Leads enter a robot's elbow box sideways, from a hollow tower on the housing through a notch in the wall of a lift-off cover. The gap between tower and cover needs a seal. Coordinates lie in the plane of the gap: x along the wall, z up.

- Notch and tower opening: x from 4 to 41, up to z = 156, upper corners of radius 8. The notch is open at the bottom.
- Cover: a milled land 8 mm wide round the notch.
- Tower: a flat milled face, x from −8 to 48, up to z = 164.
- Gap when closed: 2 mm. No screw presses the two faces together.
- Below, another soft gasket lies flat on a deck at z = 91 and must be met without a leak. It is 3 mm thick. The cover's wall presses it down to z = 93, but in the gap nothing of the cover does, and there it stands up to z = 94.
- The cover comes down at a slant and is removed for service.
- IP65. One per robot, 1,500 robots a year.

Nothing clamps this joint, so the seal has to fill the gap by its own spring. Solid rubber would push the cover away. Closed-cell foam, 3 mm thick and pressed to 2, gives way by a third with little force and takes up casting and milling errors.

The shape is an arch: two legs and a top, open at the foot like the notch. Both legs end square at z = 93, 1 mm below the free top of the gasket that they stand on, so foam presses into foam.

The strip is 5 mm wide. It starts 1 mm outside the opening, so it can't hang into the way of the leads, and leaves 2 mm of the cover's land free for misplacement. Its corners have radii of 9 and 14 mm, which keep the width even round the bends.

It is cut from sheet on a steel-rule die. It belongs on the tower, glued, so that it stays put when the cover is lifted.

The model, in CadQuery:

```python
"""Tower gasket, drawn flat: y here is the brief's z, and z runs through the thickness, from the tower to the cover."""

import cadquery as cq

FOAM, FOAM_GAP = 3, 2  # free and fitted thickness

DECK = 91
HOOD_FOOT = DECK + FOAM_GAP
TOWER_ROOM = (4, 41, 116, 156)
NOTCH_ROUND = 8


def notch(foot, by=0):
    """The opening in the cover's far wall, or a line round it: x and z."""
    x0, x1, _, top = TOWER_ROOM
    return (
        cq.Workplane("XY", origin=(x0 - by, foot, 0))
        .rect(x1 - x0 + 2 * by, top + by - foot, centered=False)
        .extrude(FOAM)
        .edges("|Z and >Y")
        .fillet(NOTCH_ROUND + by)
    )


result = notch(HOOD_FOOT, 6).cut(notch(HOOD_FOOT, 1))
```
